In a small robot arm this link carries the push and pull of a crank at the shoulder to the tail of the forearm.

- Pivots: two M4 pins, 140 mm apart, equal to the arm beside it.
- Bearings: F624 at both ends (13 × 5 mm, flange 15 × 1 mm).
- The crank's face is on the link's left and the forearm's tail on its right, 7 mm apart. Each has a raised ring round its pin, 1.5 mm high and at most 9.8 mm across, which supports the bearing's inner ring. The pins' other ends clamp from the opposite side.
- Force: 14 N in normal work, 73 N either way when the motor stalls.
- Four other links of the same arm must match its length closely.
- Dry indoor use, 200 a year, no moulds.

Pushed over 140 mm, a thin link fails by buckling before it is crushed. I make it straight, 9.5 × 6 mm, with 2.8 mm chamfers along one face. The weaker second moment is about 129 mm⁴. With 2.5 GPa for PLA it buckles at π² × 2500 × 129 / 140² = 160 N, about twice the stall force.

The 6 mm also suit the gap, with 0.5 mm free on each side. A 5 mm bearing with its flange sunk flush leaves its inner ring 1 mm inside the far face, where the neighbour's raised ring reaches in.

Since the neighbours sit on opposite sides, the two bearings go in from opposite faces. The link is printed flat, so one seat opens onto the bed; its flange shoulder is made of five bridged lands. The eyes are octagons, 20 mm across flats.

All five links of an arm are printed on one bed so that they shrink alike. Both seats are then reamed in one jig.

The part in build123d (millimetres):

```python
"""Drive link: the crank's pin is at x = 0, the forearm tail's at x = 140.
Left below is +y as drawn; in the arm the link is turned over, and +y points right."""

import math
from functools import cache
from build123d import *

ARM = 140  # upper arm, forearm and all five slim links
BEARING_W = 5
FLANGE_T = {4: 1, 6: 1.1}
SEAT_D, RECESS_D, RECESS = 12.95, 15.2, 1  # reamed seat, 0.05 tight
PROUD = FLANGE_T[6] - RECESS  # an F686, the arm's bearing for 6 mm pins, stands so far out of its print; this link has none
SEAT_DEPTH, RUN_OUT = BEARING_W - PROUD, 0.4  # a blind seat goes on so far for the reamer
NECK_D = 8.7
FORE_Y = 7
LINK_W, LINK_T, LINK_CHAMFER, EYE = 9.5, 6, 2.8, 20
LEFT = (0, 1, 0)
SIDES = (-1, 1)  # right, left


def polar(r, angle):
    return r * math.cos(math.radians(angle)), r * math.sin(math.radians(angle))


def axle(x, y, z, side):
    """A place whose own z points to that side."""
    return Plane((x, y, z), x_dir=(1, 0, 0), z_dir=(0, side, 0)).location


def turned(profile):
    with BuildPart() as shape:
        with BuildSketch(Plane.XZ):
            Polygon(*profile, align=None)
        revolve(axis=Axis.Z)
    return shape.part


@cache
def seat(depth, recess=RECESS, on_bed=False, neck=False):
    """Seat of a flanged bearing, its flange sunk. On the bed the shoulder is five bridged lands, so that it prints without supports.
    Behind the bearing a neck may narrow it round a spacer; this link has neither."""
    r = SEAT_D / 2
    ledge = RECESS_D / 2 - 0.15 if on_bed else r + 0.3
    wall = [(r, -SEAT_DEPTH - RUN_OUT), (NECK_D / 2, -FORE_Y), (NECK_D / 2, -depth)] if neck else [(r, -depth)]
    with BuildPart() as room:
        add(turned([(0, 0), (RECESS_D / 2, 0), (RECESS_D / 2, -recess), (ledge, -recess), (r, r - ledge - recess), *wall, (0, -depth)]))
        if on_bed:
            with BuildSketch(Plane.XY.offset(-recess)):
                Circle(RECESS_D)
                RegularPolygon(r + 0.1, 5, major_radius=False, mode=Mode.SUBTRACT)
            extrude(amount=-depth, mode=Mode.SUBTRACT)
    return room.part


def slim_link(path):
    """A bar along path, flat on y = 0 and chamfered on the other side, with an octagonal eye at each end."""
    slopes = [math.degrees(math.atan2(b[1] - a[1], b[0] - a[0])) for a, b in zip(path, path[1:])]
    mitres = [polar(LINK_W / 2 / math.cos(math.radians(a - b) / 2), 90 + (a + b) / 2) for a, b in zip(slopes[:1] + slopes, slopes + slopes[-1:])]
    lower, upper = ([(x + s * u, z + s * v) for (x, z), (u, v) in zip(path, mitres)] for s in SIDES)
    with BuildPart() as link:
        with BuildSketch(Plane.XZ):
            Polygon(*lower, *upper[::-1], align=None)
        extrude(amount=LINK_T, dir=LEFT)
        chamfer(link.edges().group_by(Axis.Y)[-1].filter_by(lambda e: e.length > LINK_W + 1), LINK_CHAMFER)
        with BuildSketch(Plane.XZ):
            for at, slope in ((path[0], slopes[0]), (path[-1], slopes[-1])):
                with Locations(at):
                    RegularPolygon(EYE / 2, 8, major_radius=False, rotation=slope + 22.5)
        extrude(amount=LINK_T, dir=LEFT)
    return link.part


with BuildPart() as link:
    add(slim_link([(0, 0), (ARM, 0)]))
    with Locations(axle(0, LINK_T, 0, 1)):
        add(seat(LINK_T), mode=Mode.SUBTRACT)
    with Locations(axle(ARM, 0, 0, -1)):
        add(seat(LINK_T, on_bed=True), mode=Mode.SUBTRACT)

result = link.part
```
